Inside a machine's sheet housing, bundles of cable and single wires run along flat painted walls and a door, 2 to 5 mm thick, whose outer faces must stay smooth and unpierced. This part gives cable ties something to hold. Measured from its middle, ties go on at up to 170 mm to either side, and a hand must be able to thread a tie behind it. Reckon with 50 N if someone tugs a bundle at the middle. It is fixed before the housing is painted, and 480 a year are needed.

Holes for ties would show outside, so the ties get a rail that stands off the wall: a 6 mm round bar with a leg bent at each end, its two ends welded to the sheet. S235 welds to the housing and is painted with it.

The legs are 400 mm apart. With bends of 12 mm radius on the centre line the straight part reaches 188 mm to each side, so the outermost ties at 170 mm do not slide into a bend. The bar's axis is 30 mm off the wall, which leaves 27 mm for fingers and the tie's tail.

A 50 N pull at the middle bends the bar with 50 x 400 / 8 = 2,500 N mm. Its modulus is 21 mm³, so that is 118 MPa, half the yield. Round bar also has no edge to cut a tie or chafe a wire.

Each takes about 450 mm of bar and two bends, with no other work.

CAD program (build123d, mm):

```python
"""Tie bow."""

from build123d import *

def about(middle, size):
    return middle - size / 2, middle + size / 2


TIE_BAR_D = 6
TIE_BOW_L, TIE_BOW_H, TIE_BOW_R = 400, 30, 12

with BuildPart() as part:
    start, end = about(0, TIE_BOW_L)
    with BuildLine(Plane.XZ) as path:
        FilletPolyline((start, 0), (start, TIE_BOW_H), (end, TIE_BOW_H), (end, 0), radius=TIE_BOW_R)
    with BuildSketch() as section:
        with Locations((start, 0)):
            Circle(TIE_BAR_D / 2)
    sweep(section.sketch, path.line)

result = part.part
```
